This seal keeps spray out of a robot's battery bay, to IP54, between a flat painted wall and a stiff steel hatch of 184 × 86 mm. The opening is 144 × 67 mm with 4 mm corners; from its middle, four M6 screws stand at ±82 and ±22 mm, each in a steel shim 12 mm across that stops the hatch 1 mm from the wall. The hatch comes off at every battery change, so the seal must recover each time. We need 100 a year.

The shims fix the gap at 1 mm, so thickness and softness are what is left to choose. Closed-cell EPDM foam of 1.5 mm is squeezed by a third. That takes up paint and slight waviness, and four screws can close it easily; solid rubber would need far more force for the same squeeze. Closed cells also keep water from soaking through the edge.

The outline follows the hatch and the inner edge follows the opening. This leaves a land of 20 mm at the sides and 9.5 mm above and below.

Four 12 mm holes let the shims through, so the metal sets the gap and the foam is never crushed. In the 20 mm land each hole keeps 4 mm of foam on both sides, and the seal runs unbroken inside the screws.

A flat shape like this is simply cut from sheet.

CAD program (build123d, mm):

```python
"""Hatch gasket."""

from math import radians, sin, tan
from build123d import *

FOAM_T = 1.5
LID_STOP = (6, 12)
BAY = (144, 67)
BAY_RIM = (20, 9.5)
BAY_SCREWS = [(sx * (BAY[0] + BAY_RIM[0]) / 2, sy * 22) for sx in (-1, 1) for sy in (-1, 1)]
DOWN = (Align.CENTER, Align.CENTER, Align.MAX)


def outline(points):
    """A face from its corners. A third number rounds that corner, or chamfers it if negative."""
    runs = []
    for before, point, after in zip([points[-1], *points], points, [*points[1:], points[0]]):
        corner, size = Vector(*point[:2]), point[2] if len(point) > 2 else 0
        a, b = (Vector(*before[:2]) - corner).normalized(), (Vector(*after[:2]) - corner).normalized()
        half = radians(a.get_angle(b)) / 2
        reach = size / tan(half) if size > 0 else -size
        crown = corner + (a + b).normalized() * (size / sin(half) - size) if size > 0 else None
        runs.append((corner + a * reach, crown, corner + b * reach))
    edges = []
    for (start, crown, end), following in zip(runs, [*runs[1:], runs[0]]):
        if (end - start).length > 1e-6:
            edges.append(Edge.make_line(start, end) if crown is None else Edge.make_three_point_arc(start, crown, end))
        if (following[0] - end).length > 1e-6:
            edges.append(Edge.make_line(end, following[0]))
    face = Face(Wire(edges))
    return face if face.normal_at().Z > 0 else -face


def drill(places, d, depth=None):
    """Holes into the piece being built, from each place along its -z; without a depth, through all."""
    with Locations(*places):
        if depth:
            Cylinder(d / 2, depth, align=DOWN, mode=Mode.SUBTRACT)
        else:
            Hole(d / 2)


def bay(rim=(0, 0)):
    """The battery's opening, grown by a rim."""
    return outline([(sx * (BAY[0] / 2 + rim[0]), sy * (BAY[1] / 2 + rim[1]), 4) for sx, sy in ((-1, -1), (1, -1), (1, 1), (-1, 1))])


with BuildPart() as gasket:
    extrude(bay(BAY_RIM), amount=FOAM_T)
    extrude(bay(), amount=FOAM_T, mode=Mode.SUBTRACT)
    drill(BAY_SCREWS, LID_STOP[1])

result = gasket.part
```
